Fuel container for a glow-engined model helicopter, lying crosswise in a window of a plywood wall. Sideways distances are from the machine's centre plane, left positive.

- Contents: at least 250 ml of methanol fuel with castor oil, under slight pressure from the silencer.
- Window: from -48.3 to 36.3 mm, 74.6 mm high, with corners of 6 mm radius. On the left it continues as a slot 32 mm high, out to 57 mm.
- Grip: sponge strips in round seats of 39 mm radius, at 11 and 29.5 mm on each side. The inner two press from behind, the outer two from the front. They are 3 mm wide and 3 mm thick, and should be squeezed to about 2 mm. Nothing else holds it.
- Closure: a bought rubber bung for a 26 mm bore, 8 mm deep, on the left.
- The fuel level should be visible. Vibration, sun, 1,000 a year.

A closed, thin-walled bottle with a narrow mouth suits blow moulding. HDPE resists methanol and oil, and left natural it shows the level. The grade must be UV-stabilised, as plain HDPE turns brittle in the sun.

Seats and strips set the diameter: 39 mm less 2 mm of squeezed sponge gives a radius of 37 mm, so 74 mm across. The body fills the window from -48 to 36 mm. With 1 mm walls it holds about 320 ml.

A plain cylinder lets the strips grip it anywhere round its girth, and carries pressure without bulging. The ends are crowned by 2 mm so that they do not pop in and out. The right end's 8 mm corner keeps the blown wall from thinning there.

The left corner is only 4 mm outside and 3 mm inside, for the grip of one strip. The rounding of an 8 mm corner would start 26.7 mm from the centre plane, and the outer strip lies from 28 to 31 mm, so the squeeze would fall from 0.9 mm at the strip's inner edge to nothing at its outer edge. With 4 mm the cylinder runs out to 30.3 mm and the strip is squeezed over its whole width. Thanks to the crown, this corner still clears the window's rounder one by 0.3 mm. A sharper corner blows thinner, so the parison must be thicker there.

The neck is 28 mm outside and 26 mm inside, and stands out 8 mm for the bung's full depth. It sits on the tank's axis, so the bottle is round throughout and the mould is simple.

CAD program (build123d, mm):

```python
"""Tank."""

from math import acos, sin, tan
from build123d import *

TANK_D, TANK_NEAR, TANK_FAR = 74, -48, 36
TANK_WALL, TANK_CORNER, TANK_CROWN = 1, 8, 2
LEFT_CORNER = 4  # sharper, so that the left outer strip lies on the cylinder
TANK_NECK, NECK_OUT = 28, 44


def outline(*corners):
    """A face through corners (x, y), or (x, y, radius) where one is rounded, or (x, y, 0, size) where one is chamfered."""
    points, runs = [Vector(c[0], c[1]) for c in corners], []
    for k, (corner, p) in enumerate(zip(corners, points)):
        if len(corner) == 2:
            runs.append([p])
            continue
        a, b = (points[k - 1] - p).normalized(), (points[(k + 1) % len(points)] - p).normalized()
        half, r = acos(a.dot(b)) / 2, corner[2]
        runs.append([p + a * (r / tan(half)), p + (a + b).normalized() * (r / sin(half) - r), p + b * (r / tan(half))] if r else [p + a * corner[3], p + b * corner[3]])
    edges = []
    for run, following in zip(runs, runs[1:] + runs[:1]):
        edges += [Edge.make_three_point_arc(*run)] if len(run) == 3 else [Edge.make_line(*run)] if len(run) == 2 else []
        edges += [Edge.make_line(run[-1], following[0])] if (run[-1] - following[0]).length > 1e-6 else []
    return upward(Face(Wire(edges)))


def upward(face):
    return face if face.normal_at().Z > 0 else -face


def turned(*profile, plane=Plane.XY, mode=Mode.ADD):
    """Revolves a profile of (diameter, level) about the plane's normal, with corners as for outline()."""
    revolve(plane * (Plane.XZ * outline(*[(p[0] / 2, *p[1:]) for p in profile])), Axis(plane.origin, plane.z_dir), mode=mode)


def tank_body(wall):
    """Its z points to the left side."""
    d, neck, corner, left_corner = TANK_D - 2 * wall, TANK_NECK - 2 * wall, TANK_CORNER - wall, LEFT_CORNER - wall
    with BuildPart() as part:
        turned((0, TANK_NEAR + wall), (d, TANK_NEAR + TANK_CROWN + wall, corner), (d, TANK_FAR - TANK_CROWN - wall, left_corner), (neck, TANK_FAR - wall, TANK_WALL + wall), (neck, NECK_OUT), (0, NECK_OUT))
    return part.part


outside, room = tank_body(0), tank_body(TANK_WALL)
with BuildPart() as part:
    add(outside)
    add(room, mode=Mode.SUBTRACT)

result = part.part
```
